- Keep a folding arm on its hinge post and hold it at both ends of its 118° swing, yet let it be turned by hand.
- Datum: post axis; z = 0 on the post's top; +x toward the wide mouth of the post's slot.
- Post: 8.4 mm across. Its slot is 2.4 mm wide on the -x side and flares from x = 0.9 on the other. Three leads, 2.2 mm wide together, come up the middle.
- Screw points at (0, ±2.7) for 1.4 mm screws. At two of the four hinges, bosses of the body bear down there at z = 2.8.
- Arm: bore 10.9 mm, top at z = 2.85, with an 8.6 mm ledge whose top is at z = -0.05. V notches, flanks at 32° to the tangent and 0.3 mm deep, stand at 31° and 149° in both end positions.
- Loads: 7 mN m about the axis; the ledge lifts with 6 N.
- 800,000 a year; all four hinges should take the same piece.

Retaining and springing can be one piece if the material bends often and slides well on the arm. Acetal does both, and moulding forms the springs at no extra step.

The disc is 10.6 mm across, so it laps the ledge by 1 mm, or 0.5 mm at the flat for the gate. At 2.8 mm thick it meets the bosses and stays just below the arm's top.

Two slits free two fingers, 1.3 mm thick, each with a round nose. The noses stand at 31° and 149° and are mirror images, so left and right hinges behave alike. Riding the bore bends a finger 0.33 mm over 6.4 mm: 1.5 × 1.3 × 0.33 / 6.4² = 1.6% strain, at about 5 N. The noses hold hardest at the edge of their notches. There each is bent 0.24 mm and presses with 5 × 0.24 / 0.33 = 3.6 N; its centre is 4.6 mm from the axis, and the flank now lies at 28° to its travel. Two noses give 2 × 3.6 × 0.53 × 4.6 = 18 mN m before friction, two and a half times the load.

A key 0.8 mm deep fits the post's slot one way only. The noses are bevelled below to enter the bore. The leads pass a 2.4 mm hole, and a flat 0.5 mm deep keeps the gate off the bore.

The part in build123d (millimetres):

```python
"""Hinge disc."""

import math
from functools import cache
from build123d import *

DRAFT = math.tan(math.radians(0.6))
GATE_ROOM = 0.5  # kept free for the vestige of a gate
FOLD = 118
DRUM_D = 13.6
DRUM_BORE = 10.9
POST_D = 8.4
POST_SLOT = 2.4
POST_GAPE = 62
DISC_T = 2.8
DISC_D = 10.6
DISC_SCREW_R = 2.7
KEY_D = 5.6
KEY_H = 0.8
HINGE_CLEAR = 1.5
FINGER_T = 1.3
FINGER_SLIT = 1.1
FINGER_ARC = 96
NOSE_R = 0.9
NOTCH_DEPTH = 0.33
NOSE_ANGLES = (90 - FOLD / 2, 90 + FOLD / 2)  # one fold apart, so that the two noses share three notches
NOSE_AT = DRUM_BORE / 2 + NOTCH_DEPTH - NOSE_R
SIDES = (1, -1)


def oblong(x, y, width, length, r=0):
    return [(x + i * width / 2, y + j * length / 2, r) for i, j in ((1, -1), (1, 1), (-1, 1), (-1, -1))]


def polar(radius, angle):
    return radius * math.cos(math.radians(angle)), radius * math.sin(math.radians(angle))


def outline(corners, inset=0.0, z=0.0):
    """The face inside corners (x, y, radius) at height z, drawn in by inset all round."""
    points = [Vector(x, y, z) for x, y, _ in corners]
    sense = math.copysign(1, sum(a.cross(b).Z for a, b in zip(points, points[1:] + points[:1])))
    bends = []
    for k, (point, (_, _, radius)) in enumerate(zip(points, corners)):
        come, go = (point - points[k - 1]).normalized(), (points[(k + 1) % len(points)] - point).normalized()
        turn = math.atan2(come.cross(go).Z, come.dot(go))
        left = Vector(0, 0, 1).cross(come + go).normalized()
        corner = point + left * (sense * inset / math.cos(turn / 2))
        radius = radius and max(radius - inset * sense * math.copysign(1, turn), 0.2)
        reach, rise = radius * abs(math.tan(turn / 2)), radius * (1 / math.cos(turn / 2) - 1)
        bends.append((corner - come * reach, corner + left * math.copysign(rise, turn), corner + go * reach))
    edges = []
    for (start, middle, end), following in zip(bends, bends[1:] + bends[:1]):
        if (end - start).length > 1e-6:
            edges.append(Edge.make_three_point_arc(start, middle, end))
        if (following[0] - end).length > 1e-6:
            edges.append(Edge.make_line(end, following[0]))
    return Face(Wire(edges))


class Drafted(BasePartObject):
    """A plan carried through levels (z, inset); a level may bring a plan of its own as its third item."""

    def __init__(self, corners, *levels, mode=Mode.ADD):
        wires = [outline(own[0] if own else corners, inset, z).outer_wire() for z, inset, *own in sorted(levels, key=lambda level: level[0])]
        super().__init__(Solid.make_loft(wires, ruled=True), mode=mode)


class Rib(Drafted):
    """A rib, or the steel of a pocket: the plan holds at its tip, and it widens toward its root."""

    def __init__(self, corners, root, tip, mode=Mode.ADD):
        super().__init__(corners, (root, -DRAFT * abs(tip - root)), (tip, 0), mode=mode)


class Round(BasePartObject):
    """A solid of revolution about z through levels (z, diameter)."""

    def __init__(self, *levels, rotation=(0, 0, 0), mode=Mode.ADD):
        profile = [(0, 0, levels[0][0]), *((d / 2, 0, z) for z, d in levels), (0, 0, levels[-1][0])]
        super().__init__(Solid.revolve(Face(Wire.make_polygon(profile)), 360, Axis.Z), rotation=rotation, mode=mode)


class Boss(Round):
    """A boss, or the core pin of a bore: the diameter holds at its tip, and it widens toward its root."""

    def __init__(self, d, root, tip, mode=Mode.ADD):
        super().__init__((root, d + 2 * DRAFT * abs(tip - root)), (tip, d), mode=mode)


POST_GAP = [(-POST_D, -POST_SLOT / 2, 0), (0.9, -POST_SLOT / 2, 0), (*polar(DRUM_D, -POST_GAPE), 0), (*polar(DRUM_D, POST_GAPE), 0), (0.9, POST_SLOT / 2, 0),
            (-POST_D, POST_SLOT / 2, 0)]
POST_SCREWS = [(0, side * DISC_SCREW_R) for side in SIDES]


@cache
def make_hinge_disc():
    """Retains the arm's drum. Its two spring fingers are mirror images, so they hold the arm alike open and folded; its key fits the post's slot one way only."""
    inner = DISC_D / 2 - FINGER_T
    with BuildSketch() as nose:
        Circle(NOSE_R)
        split(bisect_by=Plane.YZ.offset(inner + 0.4 - NOSE_AT))
    with BuildPart() as disc:
        with BuildSketch():
            Circle(DISC_D / 2)
            SlotArc(Edge.make_circle(inner - FINGER_SLIT / 2, start_angle=-FINGER_ARC / 2, end_angle=FINGER_ARC / 2), FINGER_SLIT, mode=Mode.SUBTRACT)
            with PolarLocations(NOSE_AT, 1, NOSE_ANGLES[0]):
                add(nose.sketch)
            with PolarLocations(inner - FINGER_SLIT / 2, 1, FINGER_ARC / 2):
                Rectangle(3, FINGER_SLIT, rotation=15, align=(Align.MIN, Align.CENTER), mode=Mode.SUBTRACT)
            with Locations((0, -DISC_D / 2)):  # flat for the gate
                Rectangle(DISC_D, 2 * GATE_ROOM, mode=Mode.SUBTRACT)
            split(bisect_by=Plane.YZ)
            mirror(about=Plane.YZ)
        extrude(amount=DISC_T)
        Round((0, DISC_D + 0.2), (0.4, DISC_D + 1.2), (DISC_T, DISC_D + 1.3), mode=Mode.INTERSECT)  # lead-in of the noses
        with BuildPart():
            Drafted(POST_GAP, (-KEY_H, 0.2), (0.3 - KEY_H, -0.02), (0, -0.03))
            Boss(KEY_D, 0, -KEY_H, mode=Mode.INTERSECT)
            Rib(oblong(-0.25, 0, POST_SLOT, DISC_D), -1, 0, mode=Mode.SUBTRACT)
        Hole(POST_SLOT / 2)
        with Locations(*POST_SCREWS):
            Hole(HINGE_CLEAR / 2)
    return disc.part


result = make_hinge_disc()
```
